At each end of its travel along a beam, the moving head of a wafer stage is caught by a polyurethane buffer, and a block on the beam's top must hold that buffer. The datum is the point on the beam midway between two M4 threads, 26 mm apart across the travel: the buffer, 12 x 12 mm and 16 mm long, its upright edges rounded to 1.5 mm, lies with its underside 3 mm up and its tip 13 mm towards the head, whose arm strikes it between 2 and 12 mm up. A runaway drive brings 15 N x 0.206 m = 3.1 J, which the buffer takes in about 5 mm; worn buffers are changed with hand tools, and 40 blocks are needed a year.

The block has to back up a rubber buffer without choking it. Stopping 3.1 J in 5 mm means a mean force of 3.1 / 0.005 = 620 N.

I mill it from 6061-T6, 40 x 12 x 18 mm, and anodise it. The pocket is open at the top and front and 9 mm deep, so 7 mm of buffer stands proud. Rubber keeps its volume when squeezed, so the pocket is 14.5 mm wide and leaves 1.25 mm on each side for the bulge. The buffer is bonded only by its back.

The wall behind it is 3 mm thick. A spring of constant rate peaks at twice its mean force, and rubber, which stiffens, goes somewhat higher; at 2.5 times the mean the wall sees about 2.5 x 620 x 14.5 / 12 / (15 x 3² / 6) = 83 MPa, under a third of this alloy's yield. A 2.5 mm hole through that wall lets a pin push out a worn buffer.

The pocket's corners have a 2.5 mm radius, so a cutter can reach them from above. The two screw heads are sunk 6 mm.

CAD program (FreeCAD, mm):

```python
"""Y stop.

The origin is the middle of the block's back lower edge; the datum between the
threads is at (0, 6, 0). +Y points towards the head, +Z up from the beam.
"""

import FreeCAD as App
import Part
from FreeCAD import Vector

UP = Vector(0, 0, 1)
DOWN = Vector(0, 0, -1)
BOTH = (-1, 1)

M4_CLEARANCE = 4.5
M4_HEAD = 8.2
STOP_L = 40
STOP_T = 12
Y_STOP_H = 18
STOP_GRIP = 12
BUFFER_W = 12
BUFFER_L = 16
BUFFER_OUT = 7
BULGE = 1.25
Y_BUFFER_SINK = 3
BUFFER_BACK = STOP_T + BUFFER_OUT - BUFFER_L
STOP_HOLES = [Vector(s * 13, STOP_T / 2, 0) for s in BOTH]


def screw_holes(mouths, depth, head):
    """Clearance holes, counterbored so deep for the head."""
    tools = []
    for mouth in mouths:
        tools.append(Part.makeCylinder(M4_CLEARANCE / 2, depth, mouth, DOWN))
        tools.append(Part.makeCylinder(M4_HEAD / 2, head, mouth, DOWN))
    return tools


stop = Part.makeBox(STOP_L, STOP_T, Y_STOP_H, Vector(-STOP_L / 2, 0, 0))

# the buffer is bonded by its back, and is free to bulge
pocket_w = BUFFER_W + 2 * BULGE
pocket_h = BUFFER_W + Y_BUFFER_SINK
pocket = Part.makeBox(pocket_w, BUFFER_L, pocket_h,
                      Vector(-pocket_w / 2, BUFFER_BACK, Y_STOP_H - pocket_h))
upright = [e for e in pocket.Edges if e.BoundBox.ZLength > pocket_h / 2]
pocket = pocket.makeFillet(2.5, upright)
stop = stop.cut(pocket)

mouths = [p + UP * Y_STOP_H for p in STOP_HOLES]
for tool in screw_holes(mouths, Y_STOP_H, Y_STOP_H - STOP_GRIP):
    stop = stop.cut(tool)

# to push a worn buffer out
stop = stop.cut(Part.makeCylinder(2.5 / 2, BUFFER_BACK, Vector(0, 0, Y_STOP_H - 7), Vector(0, 1, 0)))

result = stop.removeSplitter()
Part.show(result)
```
